- Upper plate of a small underwater vehicle's frame, in sea water; 30 a year. Datum: centreline and the float's mid-length, x to port, y aft, in mm.
- Side plates, 15 thick, inner faces at x = ±183: slots 40.4 × 12.4 at y = -120 and 165; 6.6 holes at the same height at y = -180, -60, 80 and 225.
- Nozzles of 136 pass upright at (±88, 8), 3 clear.
- Below: thruster brackets at (±112, 96), each with a peg 20 × 20 × 4 and M6 screws 25 to either side and 48 aft.
- Below: tow plate, M6 at (±18, 178 and 200). Its eye and the tether, x = -45 to 20 from y = 220 aft, need open space above.
- Above: a flat float; handle pillars, M6 at (±130, -110 and 130), each pulling 175 N; beacon holder at (0, -146), four M4 at 45° on a 67 circle.
- Instrument leads pass at (0, -146) and (0, 124).
- The tether pulls 424 N up and 424 N aft.

The plate has many holes and few depths, and 30 a year pay for no mould, so I rout it from 12 mm polypropylene, which floats and does not corrode.

Four 40 mm tabs enter the side plates' slots and carry the shear. Round reliefs at their roots let them seat fully. The side screws only hold the joint shut; each draws on a barrel nut 15 mm in from the edge, because a thread cut in polypropylene would creep.

The float lies flat on top, so the ten M6 screws for brackets and tow plate are countersunk. The nozzle holes are 142 mm. Square seats take the brackets' pegs, and two 30 mm holes pass the leads.

Two windows lighten the bow. There are none astern, where the tether pulls: 424 × 366 / 4 = 39 N m on the 75 mm of plate between lead hole and notch gives about 22 MPa. A notch with 16 mm corners leaves the eye and tether free.

The model, in CadQuery:

```python
"""Deck."""

import math
import cadquery as cq

LENGTH = 520
INSIDE = 366
HALF = INSIDE / 2
SIDE_T, PLATE_T, BLOCK_T = 15, 12, 20  # polypropylene sheet
WINDOW_R = 12
TAB_L, MORTISE_PLAY, DOG_BONE_R, LEAD_IN = 40, 0.2, 3.2, 1
PEG_L = 20
DECK_Y = (-215, 250)
DECK_TABS = (-120, 165)
DECK_SCREWS = (-180, -60, 80, 225)
BARREL_D, BARREL_AT, EDGE_HOLE = 10, 15, 25  # each screw in a plate's edge draws on a barrel nut, so far from that edge
BRACKET_SCREW = 25
GUSSET_SCREWS = (45, 38)
TOW_BOLTS = [(x, y) for y in (178, 200) for x in (-18, 18)]
NOTCH_W, NOTCH_Y, NOTCH_R = 96, 214, 16
HANDLE_X = 130
HANDLE_Y = 10
HANDLE_SPAN = 240
HANDLE_BOLTS = [(x, HANDLE_Y + y) for x in (HANDLE_X, -HANDLE_X) for y in (-HANDLE_SPAN / 2, HANDLE_SPAN / 2)]
BEACON_Y = -146
BEACON_PCD = 67
PLUG_Y = 124
LIFT_X = 88
LIFT_Y = 8
NOZZLE_PLAY = 2.5
STERN_X = 112
STERN_Y = 165
BAND_Z = -59
NOZZLE_D = 136
THRUSTER_CLAMP_Z = BAND_Z - BLOCK_T
CLEAR = {2: 2.4, 3: 3.4, 4: 4.5, 5: 5.5, 6: 6.6, 8: 9}


def circle(diameter, count, start=0):
    return [(diameter / 2 * math.cos(a), diameter / 2 * math.sin(a)) for a in (math.radians(start + 360 * k / count) for k in range(count))]


def edge_hole(y, z):
    """A screw hole in a plate's edge at x = HALF; it ends in the drill's cone."""
    d = CLEAR[6]
    return (
        cq.Workplane("XY", origin=(HALF, y, z))
        .polyline([(0, 0), (0, d / 2), (-EDGE_HOLE, d / 2), (-EDGE_HOLE - 0.3 * d, 0)])
        .close()
        .revolve(360, (0, 0, 0), (1, 0, 0))
    )


def mortise(at, length, thick):
    x, y = length / 2 + MORTISE_PLAY, thick / 2 + MORTISE_PLAY
    r = DOG_BONE_R  # reliefs for the tab's corners
    return (
        cq.Workplane("XY", origin=(*at, 0))
        .moveTo(-x, y)
        .lineTo(x, y)
        .threePointArc((x + r, y - r), (x, y - 2 * r))
        .lineTo(x, 2 * r - y)
        .threePointArc((x + r, r - y), (x, -y))
        .lineTo(-x, -y)
        .threePointArc((-x - r, r - y), (-x, 2 * r - y))
        .lineTo(-x, y - 2 * r)
        .threePointArc((-x - r, y - r), (-x, y))
        .close()
        .extrude(PLATE_T)
    )


STERN_BRACKET_Y = STERN_Y + THRUSTER_CLAMP_Z + BLOCK_T / 2


def tabbed(ends, tabs):
    """A plate between the side plates, with its tabs and the reliefs at their roots."""
    r = DOG_BONE_R
    half = cq.Workplane("XY").moveTo(0, ends[0]).lineTo(HALF, ends[0])
    for y in tabs:
        low, high = y - TAB_L / 2, y + TAB_L / 2
        half = (
            half.lineTo(HALF, low - 2 * r)
            .threePointArc((HALF - r, low - r), (HALF, low))
            .lineTo(HALF + SIDE_T - LEAD_IN, low)
            .lineTo(HALF + SIDE_T, low + LEAD_IN)
            .lineTo(HALF + SIDE_T, high - LEAD_IN)
            .lineTo(HALF + SIDE_T - LEAD_IN, high)
            .lineTo(HALF, high)
            .threePointArc((HALF - r, high + r), (HALF, high + 2 * r))
        )
    half = half.lineTo(HALF, ends[1]).lineTo(0, ends[1]).close().extrude(PLATE_T)
    return half.mirror("YZ", union=True)


def notch():
    return (
        cq.Workplane("XY")
        .polyline([(-NOTCH_W / 2 + 4, NOTCH_Y), (NOTCH_W / 2 - 4, NOTCH_Y), (NOTCH_W / 2 + 4, LENGTH / 2 + 20), (-NOTCH_W / 2 - 4, LENGTH / 2 + 20)])
        .close()
        .extrude(PLATE_T)
        .edges("|Z")
        .edges("<Y")
        .fillet(NOTCH_R)
    )


DECK_PEGS = [(x, STERN_BRACKET_Y) for x in (STERN_X, -STERN_X)]
MOUNT_SCREWS = [(-BRACKET_SCREW, 0), (BRACKET_SCREW, 0), (0, BLOCK_T / 2 + GUSSET_SCREWS[1])]  # from a bracket's peg: its own two and its gusset's
DECK_SUNK = [(x + u, y + v) for x, y in DECK_PEGS for u, v in MOUNT_SCREWS] + TOW_BOLTS
HOLDER_SCREWS = [(x, y + BEACON_Y) for x, y in circle(BEACON_PCD, 4, 45)]
BARRELS = [(side * (HALF - BARREL_AT), y) for side in (1, -1) for y in DECK_SCREWS]

windows = (
    cq.Workplane("XY")
    .pushPoints([(100, -165), (-100, -165)])
    .rect(96, 62)
    .extrude(PLATE_T)
    .edges("|Z")
    .fillet(WINDOW_R)
)

deck = tabbed(DECK_Y, DECK_TABS).cut(notch())
deck = deck.cut(windows)  # none at the stern, where the tether pulls
for peg in DECK_PEGS:
    deck = deck.cut(mortise(peg, PEG_L, BLOCK_T))

deck = (
    deck.faces(">Z")
    .workplane(origin=(0, 0, PLATE_T))
    .pushPoints([(LIFT_X, LIFT_Y), (-LIFT_X, LIFT_Y)])
    .hole(NOZZLE_D + 2 * (NOZZLE_PLAY + 0.5))
    .pushPoints([(0, BEACON_Y), (0, PLUG_Y)])
    .hole(30)  # ways of the instruments' leads
    .pushPoints(HANDLE_BOLTS)
    .hole(CLEAR[6])
    .pushPoints(HOLDER_SCREWS)
    .hole(CLEAR[4])
    .pushPoints(DECK_SUNK)
    .cskHole(CLEAR[6], 13.5, 90)
    .pushPoints(BARRELS)
    .hole(BARREL_D)
)

for y in DECK_SCREWS:
    screw = edge_hole(y, PLATE_T / 2)
    deck = deck.cut(screw).cut(screw.mirror("YZ"))

result = deck
```
